Two E-shaped ferrite core halves meet face to face round the coil of a 100 kHz choke, and are glued at their outer legs; they need a second hold, which presses them together while the glue sets and keeps them if it cracks. Closed, the pair measures 39.1 mm across, 39.6 mm over both backs and 12.6 mm thick, with 1 mm radii on the four outer corners. A wide air gap inside the coil leaks some field, the core runs warm in fan-blown air, and 20,000 pairs are assembled by hand each year.

A loop round the outside of the pair presses both backs toward the joint. I make it of polyester tape, wound on under tension and held by its own adhesive. It doesn't conduct, so the gap's stray field drives no current in it, and it needs no tool or preformed clip.

The tape follows the core's outline, 39.1 x 39.6 mm inside, and turns round the 1 mm corners, which are blunt enough not to cut it. Its layers build up to 0.2 mm, so the choke grows by only 0.4 mm each way.

The band is 12.1 mm wide on a core 12.6 mm thick. Nearly the whole back is held, and 0.25 mm stays free at each edge, so the tape doesn't hang over the flat sides.

CAD program (OpenSCAD, mm):

```openscad
// Resonant band.

$fn = 96;

CORE_CORNER = 1;
BAND_T = 0.2;

// Resonant ferrite
width = 39.1;
high = 19.8;
leg = 12.5;

module rectangle_rounded(x, y, r) {
    offset(r = r)
        square([x - 2 * r, y - 2 * r], center = true);
}

module band() {
    rotate([90, 0, 0])
        linear_extrude(height = leg - 2 * BAND_T, center = true)
            difference() {
                rectangle_rounded(width + 2 * BAND_T, 2 * (high + BAND_T), CORE_CORNER + BAND_T);
                rectangle_rounded(width, 2 * high, CORE_CORNER);
            }
}

band();
```
